A clear tray holds a coiled cable and its two plugs. It needs a see-through closure that staff open and shut by hand and that keeps the plugs in their beds. Datum: centre of the tray's base.

- Tray: walls lean 5°, 283.5 x 193.3 mm at their top, height 29.2, with finger notches 4 deep (73 long in front, 41 at each side, centred on y 12). Rim 302 x 214, 0.45 thick.
- Its deck is open over the coil, out to radius 89, and from there past the plugs to x ±136 between y -49 and -18. In these openings the tray itself reaches height 24 at most.
- Snap grooves in its front and back walls: 52 x 7, 0.45 deep, height 7.5, x ±87.
- Plugs: label faces at height 25.35, x ±113.5, 18.35 wide, y -80 to -18. They may lift 1 mm at most.
- Coil straps reach height 27.8 at y ±56 to ±81; the coil itself 25.8.
- A 40 x 20 label needs a flat, protected place.
- Carton height 35.
- 50,000 a year.

Clear PET sheet of 0.65 mm, thermoformed and die cut, gives a light cover whose thin walls can spring over a snap.

It nests over the tray on the same 5° taper, 0.5 mm above the deck, so the play at the walls is under 0.05 mm. Its outline follows the tray's notches. The top is at 30.2 mm, inside the carton's height.

Four beads reach about 0.4 mm into the tray's grooves. That is shallow enough to strip off the tool and to open by hand, but I don't count on it to carry a full pack. The tray must be held from below.

Two pads, 32 x 20 mm, are sunk to 1 mm above the plugs' label faces, so a plug can't climb out of its bed. Being clear, they leave the labels readable.

In the middle a panel of 97 x 68 mm is sunk 2.4 mm. It stiffens the top, clears coil and straps, and shelters the label.

CAD program (FreeCAD, mm):

```python
"""Lid."""

from math import radians, sin, tan
import FreeCAD as App
import Part
from FreeCAD import Vector

HALF_H = 8.5 / 2
PLUG_X = 113.5
PLUG_Z = 21.1
SHEET, WALL_DRAFT, POCKET_DRAFT, FORM_R = 0.45, 5, 3, 1.4  # walls as formed, and draft
TRAY_W, TRAY_L, TRAY_H, TRAY_R = 283.5, 193.3, 29.2, 11
RIM_W, RIM_L, RIM_R = 302, 214, 14
NOTCH_D, FRONT_NOTCH, SIDE_NOTCH, SIDE_NOTCH_Y = 4, 73, 41, 12
BEAD_X, BEAD_Z, BEAD_L, BEAD_H = 87, 7.5, 52, 7
BEAD_D, BEAD_FLANK, BEAD_R = 0.45, 60, 1  # the snap beads are shallow, so that the walls strip off the tools
PANEL_D = 2.4
PRESS_GAP = 1
LID_GAP = 0.5
PANEL_W, PANEL_L, PRESS_W, PRESS_L, PRESS_Y = 97, 68, 32, 20, -34.5
LID_H, LID_PLAY = TRAY_H + LID_GAP + SHEET, LID_GAP * tan(radians(WALL_DRAFT))  # the lid nests closely on the tray's taper


def both_sides(half):
    return half + [(-x, y) for x, y in reversed(half)]


def rectangle(width, length, radius):
    """The (x, y, radius) corners of a rounded rectangle."""
    return [(x, y, radius) for x, y in both_sides([(width / 2, -length / 2), (width / 2, length / 2)])]


def outline(corners, grow, z):
    """The wire round these (x, y, radius) corners, listed anticlockwise, moved outwards by so much."""
    count = len(corners)
    arcs = []
    for i, (x, y, radius) in enumerate(corners):
        corner = Vector(x, y, z)
        before = (Vector(*corners[i - 1][:2], z) - corner).normalize()
        after = (Vector(*corners[(i + 1) % count][:2], z) - corner).normalize()
        middle = (before + after).normalize()
        half = before.getAngle(after) / 2
        centre = corner + middle * (radius / sin(half))
        reach = radius / tan(half)
        turn = 1 if after.cross(before).z > 0 else -1  # outer corners grow, inner corners shrink
        scale = 1 + turn * grow / radius
        points = (corner + before * reach, centre - middle * radius, corner + after * reach)
        arcs.append([centre + (p - centre) * scale for p in points])
    edges = []
    for i, arc in enumerate(arcs):
        edges.append(Part.Arc(*arc).toShape())
        edges.append(Part.LineSegment(arc[2], arcs[(i + 1) % count][0]).toShape())
    return Part.Wire(edges)


def slot(length, width, z):
    """A slot's wire, with round ends, along x."""
    x, r = (length - width) / 2, width / 2
    return Part.Wire([
        Part.LineSegment(Vector(-x, -r, z), Vector(x, -r, z)).toShape(),
        Part.Arc(Vector(x, -r, z), Vector(x + r, 0, z), Vector(x, r, z)).toShape(),
        Part.LineSegment(Vector(x, r, z), Vector(-x, r, z)).toShape(),
        Part.Arc(Vector(-x, r, z), Vector(-x - r, 0, z), Vector(-x, -r, z)).toShape(),
    ])


def edges_at(shape, z):
    return [e for e in shape.Edges if abs(e.CenterOfMass.z - z) < 1e-4]


def hollow(points, width, length, corner, top, bottom, radius):
    """Drafted pockets that have this rounded rectangle at their top, with a rounded floor."""
    corners = rectangle(width, length, corner)
    shrink = (top - bottom) * tan(radians(POCKET_DRAFT))
    pocket = Part.makeLoft([outline(corners, -shrink, bottom), outline(corners, 0, top)], True, True)
    pocket = pocket.makeFillet(radius, edges_at(pocket, bottom))
    return [pocket.translated(Vector(x, y, 0)) for x, y in points]


def wall_plan():
    """The tray's outer wall at the top, with a finger notch in front and at each side."""
    x, y = TRAY_W / 2, TRAY_L / 2
    a, b = SIDE_NOTCH_Y - SIDE_NOTCH / 2, SIDE_NOTCH_Y + SIDE_NOTCH / 2
    corners = both_sides([(FRONT_NOTCH / 2, NOTCH_D - y), (FRONT_NOTCH / 2 + NOTCH_D, -y), (x, -y), (x, a - NOTCH_D), (x - NOTCH_D, a),
                          (x - NOTCH_D, b), (x, b + NOTCH_D), (x, y)])
    return [(u, v, TRAY_R if abs(u) + abs(v) > x + y - 1 else 5) for u, v in corners]


def beads(shrink):
    """The four snap grooves in the tray's front and back walls, or the forms that nest in them, smaller by so much all round."""
    y, draft = TRAY_L / 2 + (TRAY_H - BEAD_Z) * tan(radians(WALL_DRAFT)), 90 - BEAD_FLANK
    less = 2 * (BEAD_D * tan(radians(draft)) + shrink * tan(radians(BEAD_FLANK / 2)))
    height = BEAD_D - shrink + 2
    spread = 2 * height * tan(radians(draft))
    bead = Part.makeLoft([slot(BEAD_L - less + spread, BEAD_H - less + spread, -2),
                          slot(BEAD_L - less, BEAD_H - less, height - 2)], True, True)
    bead = bead.makeFillet(BEAD_R - shrink, edges_at(bead, height - 2))
    bead = bead.rotated(Vector(0, 0, 0), Vector(1, 0, 0), 90 + WALL_DRAFT).translated(Vector(0, y, BEAD_Z))
    return [bead.rotated(Vector(0, 0, 0), Vector(0, 0, 1), angle).translated(Vector(x, 0, 0))
            for x in (-BEAD_X, BEAD_X) for angle in (0, 180)]


def lid_form(under):
    """All that lies below the lid's upper face (under = 0) or below its lower face (under = SHEET)."""
    top, rim, inner, outer = LID_H - under, 2 * SHEET - under, FORM_R + under, FORM_R - under
    plan = wall_plan()
    form = Part.makeLoft([outline(plan, SHEET - under + (top - rim) * tan(radians(WALL_DRAFT)), rim),
                          outline(plan, SHEET - under, top)], True, True)
    form = form.cut(beads(LID_PLAY + SHEET - under))
    form = form.cut(hollow([(0, 0)], PANEL_W + 2 * under, PANEL_L + 2 * under, 3 + under, top, top - PANEL_D, inner - 0.5))
    # pads that keep the plugs in their beds
    form = form.cut(hollow([(-PLUG_X, PRESS_Y), (PLUG_X, PRESS_Y)], PRESS_W + 2 * under, PRESS_L + 2 * under, 5 + under,
                           top, PLUG_Z + HALF_H + PRESS_GAP + SHEET - under, inner))
    form = form.makeFillet(outer, edges_at(form, top))
    flange = Part.Face(outline(rectangle(RIM_W + 2 * under, RIM_L + 2 * under, RIM_R), 0, rim)).extrude(Vector(0, 0, -3))
    return form.fuse(flange).removeSplitter()


result = lid_form(0).cut(lid_form(SHEET)).removeSplitter()
Part.show(result)
```
